Design the bottom wall of a wall-mounted electrical enclosure (IP66, hosed down). We need 20,000 a year.

Measure depth from the front of the frame's floor. The body's side walls are 1.2 mm steel, 597.6 mm apart inside, and its back's inner face is at 225.8 mm. Each side ends in a frame: a floor 21 mm wide, a lip 17.6 mm forward, then 7 mm back outwards as the sealing face. The bottom must carry this frame round both corners and join the body watertight.

Cables enter through a separate plate, 545 x 130 x 1.5 mm with corners of 12 mm radius, centred at 147 mm depth and flush with the underside. Its gasket is 15 mm wide and needs 1.9 mm of height. Ten nuts with 7.5 mm spigots hold it, at x = ±75 and ±225, y = ±59.5, and at x = ±267, y = 0 from its centre. Their flanges are 12 mm across and sit inside the box.

The joint to the body has to be watertight, so I weld it. That settles the sheet: DC01 at 1.2 mm, like the sides, blanked from coil and folded. The wall is 597.4 mm wide and stops 0.1 mm short of sides and back, as a root gap. The frame section is folded on the front edge and mitred at 45° to meet the sides.

A flush plate needs a recess of 1.5 + 1.9 = 3.4 mm. A die sinks it after folding, with 45° walls that the sheet can follow. Its floor is 547 x 132 mm, 1 mm larger than the plate on every side, and inside the box it leaves the nuts' flanges a flat seat.

The opening is 520 x 105 mm, so the gasket has 12.5 mm of floor to press on. The ten holes are 7.6 mm for the 7.5 mm spigots, with 3.2 mm of metal left between the long rows and the opening. Powder coating follows welding.

The model, in FreeCAD:

```python
"""Bottom."""

import FreeCAD as App
import Part
from FreeCAD import Vector
from math import pi, radians, tan

WIDTH = 600
DEPTH = 250
BACK = 227
BODY_T, GUTTER, LIP_RETURN = 1.2, 21, 7
SEAM = 0.1  # root gap; the walls are too deep to fold from one blank, so top and bottom are welded in
BEND = 2 * BODY_T
GLAND_PLATE, GLAND_OPENING, GLAND_R, GLAND_Y = (545, 130), (520, 105), 12, BACK - 80
GLAND_T = 1.5
GLAND_PITCH = 150
SCREW_INSET = 5.5
SPIGOT_HOLE = 7.6
GLAND_GAP = 1.9
RECESS = (GLAND_PLATE[0] + 2, GLAND_PLATE[1] + 2, GLAND_R + 1)
RECESS_H = GLAND_T + GLAND_GAP
SCREW_X, SCREW_Y = (size / 2 - SCREW_INSET for size in GLAND_PLATE)
GLAND_SCREWS = [(i * GLAND_PITCH, s * SCREW_Y) for i in (-1.5, -0.5, 0.5, 1.5) for s in (-1, 1)] + [(-SCREW_X, 0), (SCREW_X, 0)]
DOOR_T = 1.5
FRONT = BACK - DEPTH
INSIDE = FRONT + DOOR_T
GASKET_GAP = 3.9
LIP_Y = INSIDE + GASKET_GAP
WALL_END = BACK - BODY_T - SEAM


def edges_at(shape, points):
    """Edges whose middles lie on the points."""
    return [e for e in shape.Edges if any(e.CenterOfMass.distanceToPoint(p) < 1e-3 for p in points)]


def rounded_rectangle(width, height, radius, z):
    """Wire centred on the gland plate, at height z."""
    x, y = width / 2 - radius, height / 2 - radius
    arcs = []
    for i, (cx, cy) in enumerate([(x, y), (-x, y), (-x, -y), (x, -y)]):
        circle = Part.Circle(Vector(cx, GLAND_Y + cy, z), Vector(0, 0, 1), radius)
        arcs.append(Part.Arc(circle, i * pi / 2, (i + 1) * pi / 2))
    edges = []
    for arc, following in zip(arcs, arcs[1:] + arcs[:1]):
        edges.append(arc.toShape())
        edges.append(Part.LineSegment(arc.EndPoint, following.StartPoint).toShape())
    return Part.Wire(edges)


def bent_strip(half_length):
    """The inside radius of each bend is one thickness."""
    t = BODY_T
    # (inset from the wall's outside, y) round wall, gutter floor, lip and sealing face
    outline = [
        (0, WALL_END),
        (0, 0),
        (GUTTER - t, 0),
        (GUTTER - t, LIP_Y + t),
        (GUTTER - LIP_RETURN, LIP_Y + t),
        (GUTTER - LIP_RETURN, LIP_Y),
        (GUTTER, LIP_Y),
        (GUTTER, t),
        (t, t),
        (t, WALL_END),
    ]
    points = [Vector(-half_length, y, z) for z, y in outline]
    strip = Part.Face(Part.makePolygon(points + points[:1])).extrude(Vector(2 * half_length, 0, 0))
    inner = [Vector(0, t, t), Vector(0, 0, GUTTER - t), Vector(0, LIP_Y + t, GUTTER - t)]
    outer = [Vector(0, 0, 0), Vector(0, t, GUTTER), Vector(0, LIP_Y, GUTTER)]
    strip = strip.makeFillet(t, edges_at(strip, inner))
    return strip.makeFillet(2 * t, edges_at(strip, outer))


def make_top():
    """End wall with its gutter; its outside lies on z = 0."""
    x = WIDTH / 2 - SEAM
    end = bent_strip(x - BEND)

    # mitres
    corners = [(x - BEND, BEND), (x - BEND, GUTTER), (x - GUTTER, GUTTER), (x - GUTTER, GUTTER - BEND), (x - GUTTER + BEND, GUTTER - BEND)]
    points = [Vector(px, BEND, pz) for px, pz in corners]
    mitre = Part.Face(Part.makePolygon(points + points[:1])).extrude(Vector(0, LIP_Y - BEND, 0))
    end = end.cut(mitre).cut(mitre.mirror(Vector(0, 0, 0), Vector(1, 0, 0)))

    half = x - BODY_T
    wall = Part.makeBox(2 * half, WALL_END - BEND, BODY_T, Vector(-half, BEND, 0))
    wall = wall.makeFillet(BODY_T, edges_at(wall, [Vector(s * half, WALL_END, BODY_T / 2) for s in (-1, 1)]))
    return end.fuse(wall).removeSplitter()


def recessed(wall):
    """An end wall with the gland plate's recess pressed into it."""
    solids = []
    for level in (BODY_T, 0):
        rise = BODY_T * tan(radians(22.5)) if level else 0
        sections = []
        for grow, z in ((RECESS_H + rise, level), (rise, level + RECESS_H)):
            sections.append(rounded_rectangle(RECESS[0] + 2 * grow, RECESS[1] + 2 * grow, RECESS[2] + grow, z))
        solids.append(Part.makeLoft(sections, True, True))
    outside, inside = solids
    return wall.fuse(outside).removeSplitter().cut(inside)


opening = Part.Face(rounded_rectangle(*GLAND_OPENING, GLAND_R / 2, RECESS_H)).extrude(Vector(0, 0, BODY_T))
holes = [Part.makeCylinder(SPIGOT_HOLE / 2, BODY_T, Vector(x, GLAND_Y + y, RECESS_H)) for x, y in GLAND_SCREWS]
bottom = recessed(make_top()).cut([opening] + holes).removeSplitter()

result = bottom
Part.show(result)
```
